Two small servos lie side by side behind each digit of a robot hand. This block holds up their rear lugs. Take the seat face as x 0 and the digit's pivot axis as y 0, z 0, with z toward the fingertip.

The lugs rest at x 8, with 2 × 7 screws at y ±6.1, z −41.3. The cases end at z −38.65 and get warm. From under the seat one 2.5 × 8 screw comes up 5 mm at z −46, through a Ø2.9 hole, and a slot at z −41.8, 2.7 wide, 3.3 long in z and 2.4 deep, locates the block sideways.

Each servo's rod pulls toward the finger with up to 60 N, 15.3 mm above the lugs. A servo's lug holes are 28.5 mm apart. Four per hand, 800 a year.

A rod's pull tips its servo forward and lifts the rear lug: 60 × 15.3 / 28.5 = 32 N on each servo screw, 64 N in all. The block pries on its far edge, so the one screw below sees up to 64 × 8.5 / 3.9 = 140 N. Threads cut straight into plastic hold that, so the block needs no inserts.

It is a PETG plate, 8 mm thick, 20 wide and about 11 long, tapering to 12 at its far end. PETG because the servos warm it. It starts 0.25 mm behind the servo cases, so they never bind.

I print it with the seat up. The locating peg, Ø2.5 × 2, then comes out on top without supports, and all holes stand upright: 1.6 mm for the servo screws and 2.0 mm for the seat's. The peg has 0.1 mm of play each way and the seat's screw 0.2 mm, only 4.2 mm apart, so alone they let the block turn by 0.3 / 4.2, or 4°. That moves a front corner 0.7 mm, into a servo case. So the servos are screwed on first, here and at their front lugs, and hold the block square as the seat's screw is tightened.

The part in CadQuery (millimetres):

```python
"""Rear frame."""

import cadquery as cq

PILOT_D = 2.0
SERVO_PILOT_D = 1.6
LEAD_IN = 0.3
PEG_D = 2.5
PEG_H = 2
SERVO_L = 23.2
SERVO_AXIS_FROM_END = 5.9
LUG_PITCH = 28.5
SERVO_MID = SERVO_AXIS_FROM_END - SERVO_L / 2
FRAME_T = 8
FRAME_W = 20
REAR_FRAME_L, REAR_FRAME_END_W = 10.95, 12
SERVO_Y, SERVO_Z, SERVO_GAP = 6.1, -32.75, 0.25
SERVO_REAR_Z = SERVO_Z - SERVO_AXIS_FROM_END
REAR_LUG_Z = SERVO_Z - SERVO_MID - LUG_PITCH / 2
REAR_MOUNT = (0, -46)
REAR_PEG = (0, -41.8)
SIDES = (-1, 1)


front = SERVO_REAR_Z - SERVO_GAP
half = [(FRAME_W / 2, front), (FRAME_W / 2, front - REAR_FRAME_L / 2), (REAR_FRAME_END_W / 2, front - REAR_FRAME_L)]

frame = (
    cq.Workplane("YZ")
    .polyline([(-y, z) for y, z in half] + half[::-1])
    .close()
    .extrude(FRAME_T)
    .edges("|X")
    .edges("not >Z")
    .fillet(2)
    .faces(">X")
    .workplane(origin=(0, 0, 0))
    .pushPoints([REAR_MOUNT])
    .hole(PILOT_D)
    .faces(">X")
    .workplane(origin=(0, 0, 0))
    .pushPoints([(s * SERVO_Y, REAR_LUG_Z) for s in SIDES])
    .hole(SERVO_PILOT_D)
)

peg = (
    cq.Workplane("YZ")
    .center(*REAR_PEG)
    .circle(PEG_D / 2)
    .extrude(-PEG_H)
    .faces("<X")
    .chamfer(LEAD_IN + 0.1)
)

result = frame.union(peg)
```
